If a robot's lift overruns its lower end, the carriage must land on two rubber buffers, each held up by a post on the base plate. With the plate's top face as datum, the carriage's flat underside has to meet the buffer's top at 238 mm. The buffer is 50 mm across and 80 mm tall, with an M10 stud 12 mm long, and pushes down with up to 15 kN as it stops the carriage. A dust cover's foot comes within 33 mm of the post's axis. The machine has two posts, so 400 are made a year, and the buffer must be replaceable.

The height follows from the stack: 238 less 80 mm of buffer leaves a post of 158 mm. I make it from 50 mm round bar, so the buffer's whole face is supported and the dust cover's foot stays 8 mm away. At 15 kN the section round the threaded hole carries only 8 MPa. Plain S235 is enough, and it welds to the base plate.

A tube with a threaded plug would be lighter but adds a piece and a weld. Solid bar needs only facing, a 1 mm chamfer at both ends and one thread. Turning also makes the ends square, so that the buffer is pressed straight. The M10 thread is 20 mm deep, more than the 12 mm stud, so the buffer seats on its face and unscrews when worn.

The part in FreeCAD (millimetres):

```python
"""Buffer post."""

import FreeCAD as App
import Part
from FreeCAD import Vector

M10_D = 10
M10_PITCH = 1.5
M10_CORE = 8.5  # tap drill
LIFT_RANGE = (-1100, 1000)
BUFFER_PAST = 50
LIFT_ENDS = (LIFT_RANGE[0] - BUFFER_PAST, LIFT_RANGE[1] + BUFFER_PAST)
SHOULDER_Z = 1575
HOUSING_END = 162
BUFFER_D = 50
BUFFER_H = 80
BASE_T = 25


def turned(profile):
    points = [Vector(x, 0, z) for x, z in profile]
    face = Part.Face(Part.makePolygon(points + points[:1]))
    return face.revolve(Vector(0, 0, 0), Vector(0, 0, 1), 360)


def drill(shape, place, d, depth):
    return shape.cut(Part.makeCylinder(d / 2, depth, place - Vector(0, 0, depth)))


def tap(shape, place, d, pitch, core, depth):
    """Blind threads, drilled three pitches deeper."""
    shape = drill(shape, place, d, depth)
    return drill(shape, place, core, depth + 3 * pitch)


def buffer_post_profile():
    height = SHELF_UNDER + LIFT_ENDS[0] - BUFFER_H - BASE_T
    return [(0, 0), (BUFFER_D / 2 - 1, 0), (BUFFER_D / 2, 1), (BUFFER_D / 2, height - 1), (BUFFER_D / 2 - 1, height), (0, height)]


SHELF_UNDER = SHOULDER_Z - HOUSING_END

post = turned(buffer_post_profile())
post = tap(post, Vector(0, 0, buffer_post_profile()[-1][1]), M10_D, M10_PITCH, M10_CORE, 20)

result = post
Part.show(result)
```
